When a circuit breaker opens, its pole shaft swings back through 55° and must be stopped softly at the end.

- The stop is a fixed steel bar, 12 in diameter, whose axis is the datum.
- A crank on the shaft, 8 thick, strikes it with a flat flank. With the poles open, the flank should rest 9 from the datum.
- Opening releases up to 7 J. Six pads at the poles take part of it; this buffer takes what is left in the shaft.
- It must stay opposite the crank after thousands of blows, without a fastener of its own.
- Room along the bar: 14 on each side of the crank's middle.
- Indoors, -5 to 40 °C, near grease.
- 2,000 a year.

The blow needs something that yields and recovers, and the bar is already there. A sleeve on it is the simplest answer. Polyurethane stands up to repeated blows and grease better than common rubber does.

I cut it from extruded tube, so it needs no mould. The bore is 11.6 on a 12 mm bar: the sleeve is stretched by 3 % and grips without glue. The outside is 18, which puts its surface at the 9 mm where the crank should rest. Stretching swells it by about 0.1, and the resting crank squeezes that out. The wall is 3.2.

At 16 long it overlaps the 8 mm crank by 4 on each side, so it can creep a little along the bar and still meet the whole flank.

CAD program (FreeCAD, mm):

```python
"""Opening buffer."""

import FreeCAD as App
import Part
from FreeCAD import Vector

BUFFER = (11.6, 18, 16)


def make_ring(bore, outside, high):
    ring = Part.makeCylinder(outside / 2, high)
    return ring.cut(Part.makeCylinder(bore / 2, high))


result = make_ring(*BUFFER)
Part.show(result)
```
